An upright is needed to carry a horizontal slide at one point. Heights are in mm from the table; sideways positions are from the centre line.

It stands on a foot 110 wide, whose top is at 20. M8 screws come up at ±22, and the foot has a 6 mm hole and a slot at ±42 for dowels. In front, 7.5 from the line of these screws and dowels, the slide's mounting plate covers heights 340 to 478. It has M6 threads at ±45, heights 353 and 468, and two 6 mm dowels at ±30, height 410, standing out 8.

Two front ribs have M5 threads at ±47.5, heights 70 and 160. One rear rib has M6 threads on the centre line at 60 and 320.

The slide brings 43 N m sideways and 10 N m forward. Only the back is open to a key once the slide is on. Make 20 a year.

The larger load acts sideways, so the plate stands with its 110 mm width in that direction. At 15 mm thick it then sees 43,000 × 55 / 1,180,000 = 2 MPa at the front ribs' screw holes and leans about 0.04 mm. Forward it is weak: alone it would lean 0.5 mm under 10 N m, and the ribs are there to prevent that. The thickness also leaves 3.5 mm each side of the M8 threads in the lower edge.

The plate runs from height 20 to 478, level with the top of the mounting plate. Screws for the mounting plate and front ribs are counterbored from the back, where a key can reach. Those for the rear rib go in from the front, before the slide is fitted.

Two dowels pressed in the lower edge locate the column on its foot. In the front face, a 6 mm hole and a matching slot, both 9 mm deep, receive the mounting plate's dowels. It is milled from 6061 in two set-ups; a jig guides the edge holes. Then it is anodised.

CAD program (CadQuery, mm):

```python
"""Column, drawn lying on its front face: x is sideways from the centre line, y the height from the table, z the distance back from the front face."""

import cadquery as cq


def grid(xs, ys):
    return [(x, y) for x in xs for y in ys]


def both(size):
    return (-size, size)


PITCH = {3: 0.5, 4: 0.7, 5: 0.8, 6: 1, 8: 1.25, 10: 1.5}  # ISO 261 coarse
TAP_DRILL = {3: 2.5, 4: 3.3, 5: 4.2, 6: 5, 8: 6.8, 10: 8.5}
CLEAR = {3: 3.4, 4: 4.5, 5: 5.5, 6: 6.6, 8: 9, 10: 11}  # ISO 273 medium
COUNTERBORE = {3: 6.5, 4: 8, 5: 10, 6: 11, 8: 15}
SINK = {m: m + 0.5 for m in COUNTERBORE}
DOWEL, DOWEL_SEAT, DOWEL_DRILL = 6, 5.98, 5.8  # ISO 2338 m6, pressed in its seat and located in an H7 hole
DOWEL_DEPTH, SHORT_DOWEL = 12, 20  # depth in the seat, and the length of the shortest
DOWEL_FLOAT = 1  # each way in a slot of H7 width, where the second dowel of a pair only keeps the piece from turning
COLUMN_W = 110
COLUMN_T = 15
COLUMN_TOP = 478
FOOT_T = 20
COLUMN_SCREWS = grid(both(45), (353, 468))
COLUMN_FOOT_SCREWS, COLUMN_FOOT_DOWELS, ADAPTOR_DOWELS = both(22), both(42), grid(both(30), [410])
GUSSET_T = 15
TALL_SCREWS = (60, 320)
SIDE_SCREWS = (70, 160)
SIDE_X = (COLUMN_W - GUSSET_T) / 2


def tap(work, points, m, depth):
    """A blind thread, with three pitches of tap drill under it."""
    work = work.pushPoints(points).hole(m, depth)
    return work.pushPoints(points).hole(TAP_DRILL[m], depth + 3 * PITCH[m])


def ream(work, points, d, pin=DOWEL_DEPTH):
    """A blind hole for so much of a dowel, with room for the reamer's lead under it."""
    work = work.pushPoints(points).hole(d, pin + 1)
    return work.pushPoints(points).hole(DOWEL_DRILL, pin + 2)


def make_column():
    front = cq.Workplane("XY")
    back = cq.Workplane("XY", origin=(0, 0, COLUMN_T))
    foot = cq.Workplane("XZ", origin=(0, FOOT_T, COLUMN_T / 2))

    column = cq.Workplane("XY", origin=(0, FOOT_T, 0)).box(
        COLUMN_W, COLUMN_TOP - FOOT_T, COLUMN_T, centered=(True, False, False)
    )

    # Screws from the back
    column = (
        column.copyWorkplane(back)
        .pushPoints(COLUMN_SCREWS)
        .cboreHole(CLEAR[6], COUNTERBORE[6], SINK[6])
        .pushPoints(grid(both(SIDE_X), SIDE_SCREWS))
        .cboreHole(CLEAR[5], COUNTERBORE[5], SINK[5])
    )

    # Screws from the front
    tall = grid([0], TALL_SCREWS)
    column = (
        column.copyWorkplane(front)
        .pushPoints(tall)
        .circle(CLEAR[6] / 2)
        .cutBlind(COLUMN_T)
        .pushPoints(tall)
        .circle(COUNTERBORE[6] / 2)
        .cutBlind(SINK[6])
    )

    # Threads and dowel seats in the foot end
    column = tap(column.copyWorkplane(foot), [(x, 0) for x in COLUMN_FOOT_SCREWS], 8, 22)
    column = ream(column, [(x, 0) for x in COLUMN_FOOT_DOWELS], DOWEL_SEAT)

    # Adaptor dowels in the front: a round hole, and a slot that points at it
    pin = SHORT_DOWEL - DOWEL_DEPTH
    return (
        column.copyWorkplane(front)
        .pushPoints(ADAPTOR_DOWELS[:1])
        .circle(DOWEL / 2)
        .cutBlind(pin + 1)
        .pushPoints(ADAPTOR_DOWELS[:1])
        .circle(DOWEL_DRILL / 2)
        .cutBlind(pin + 2)
        .pushPoints(ADAPTOR_DOWELS[1:])
        .slot2D(2 * DOWEL_FLOAT + DOWEL, DOWEL)
        .cutBlind(pin + 1)
    )


result = make_column()
```
